Design the cylinder of a hydraulic bar bender: 300 bar, 3,000 a year, outdoor use. Datum: centre of the front face, x rearward, z up, angles from +y toward +z.

- Front: the head's 65 mm spigot enters 5 mm. Ten M8 screws on an 80 mm circle, every 30° from -45° to 225°, reach 13.5 mm in.
- Inside: a 65 mm piston, 13 mm thick, travels 51 mm up to the spigot.
- Rear: a 66 mm pump body, with M5 screws at radius 25 (45°, 135°, 225°, 315°) reaching 7 mm in, and outlets at radius 24 (0°, 90°, 180°, 270°). Round it an oil case, 77 mm inside and recessed to z = -41.5 at y = 0, with M6 screws at radius 40 (60°, 120°, 240°, 300°) reaching 10 mm in.
- Side: a valve, 25 mm wide, on a flat at y = 41. Pressure port at x = 73.5, z = 0; drain to the case at z = 10. M4 screws at x = 65 and 82, z = ±16, reach 6 mm in.
- Oil must pass freely from the head at y = 0, z = -38.5 to the case.

The bore ends at 5 + 51 + 13 = 69 mm, where the piston rests. Behind it I leave an 18 mm floor, because the M5 holes are drilled 12 mm deep and the valve's cross ports also run there. That makes the cylinder 87 mm long.

It is turned from 42CrMo4 bar and honed. The barrel is 92 mm across, with a 95 mm collar round the M8 threads. At those threads 3.5 mm of metal is left on each side, 7 mm together, so the mean hoop stress at 300 bar is 30 × 32.5/7 = 139 MPa, which this steel carries easily.

All passages are straight drillings. A 6 mm hole through the full length takes the free oil, 3 mm from the bore. The drain port meets a second hole from the rear. The valve's flat is milled.

The bore's mouth opens to 67.5 mm over 3 mm, to lead the piston seal in. Zinc plating protects the outside.

The model, in CadQuery:

```python
"""Cylinder."""

import math
import cadquery as cq


def polar(radius, *angles):
    return [(radius * math.cos(math.radians(a)), radius * math.sin(math.radians(a))) for a in angles]


GASKET = 0.5  # head gasket, before the screws squeeze it; VALVE_X counts from the head's face, this far ahead of the front face
SQUARE, DIAGONAL = (0, 90, 180, 270), (45, 135, 225, 315)
PITCH = {3: 0.5, 4: 0.7, 5: 0.8, 6: 1, 8: 1.25}
PORT, RETURN_PORT = 3, 4  # oil passages
BORE = 65
FLANGE_D = 95
HEAD_SCREWS = polar(40, *range(-45, 226, 30))
DRAIN_Z = -38.5
DRAIN_D = 6
CYL_X, CYL_L, CYL_D, COLLAR_L, BORE_L = GASKET, 87, 92, 18, 69
CYL_SECTION = [(0, FLANGE_D - 1), (0.5, FLANGE_D), (COLLAR_L, FLANGE_D), (COLLAR_L + 1.5, CYL_D),
               (CYL_L - 0.5, CYL_D), (CYL_L, CYL_D - 1), (CYL_L, 0), (BORE_L, 0), (BORE_L, BORE),
               (3, BORE), (0, BORE + 2.5)]  # the mouth leads the piston seal's lip in
HEAD_THREAD, TIE_THREAD, PUMP_THREAD, VALVE_THREAD = 16, 12, 10.5, 7.2
OUTLETS = polar(24, *SQUARE)
PUMP_SCREWS = polar(25, *DIAGONAL)
TIE_SCREWS = polar(40, 60, 120, 240, 300)
VALVE_X = 74
VALVE_PAD = 41
PAD_W = 28
VALVE_SCREWS = [(x, z) for x in (-8.5, 8.5) for z in (-16, 16)]
TANK_PORT = (34.5, 10)


def turned(section):
    """A solid turned about X from its (x, diameter) corners."""
    return cq.Workplane("XY").polyline([(x, d / 2) for x, d in section]).close().revolve(360, (0, 0, 0), (1, 0, 0))


def holes(plane, places, d, depth):
    """Holes into the plane; a negative depth goes the other way."""
    return plane.pushPoints(places).circle(d / 2).extrude(-depth)


def tapped(plane, places, size, depth):
    """Blind threads, drilled two pitches deeper."""
    pitch = PITCH[size]
    drilled = holes(plane, places, round(size - pitch, 1), depth + math.copysign(2 * pitch, depth))
    return holes(plane, places, size, depth).union(drilled)


def across(x):
    return cq.Workplane("YZ", origin=(x, 0, 0))


def side(y):
    return cq.Workplane("XZ", origin=(0, y, 0))


stem = VALVE_X - CYL_X
cylinder = (
    turned(CYL_SECTION)
    .cut(cq.Workplane("XY").box(PAD_W, CYL_D - 2 * VALVE_PAD, CYL_D)
         .translate((stem + 1, CYL_D / 2, 0)))  # pad for the valve case
    .cut(tapped(across(0), HEAD_SCREWS, 8, -HEAD_THREAD))
    .cut(tapped(across(CYL_L), TIE_SCREWS, 6, TIE_THREAD))
    .cut(tapped(across(CYL_L), PUMP_SCREWS, 5, PUMP_THREAD))
    .cut(tapped(side(VALVE_PAD), [(stem + x, z) for x, z in VALVE_SCREWS], 4, -VALVE_THREAD))
    .cut(holes(across(CYL_L), OUTLETS, PORT, CYL_L - BORE_L))
    .cut(holes(across(CYL_L), [(0, DRAIN_Z)], DRAIN_D, CYL_L))
    .cut(holes(across(CYL_L), [TANK_PORT], RETURN_PORT, CYL_L - stem + 2))
)
for y, z in (OUTLETS[0], TANK_PORT):
    cylinder = cylinder.cut(holes(side(VALVE_PAD), [(stem, z)], RETURN_PORT, y - VALVE_PAD - 2))

result = cylinder
```
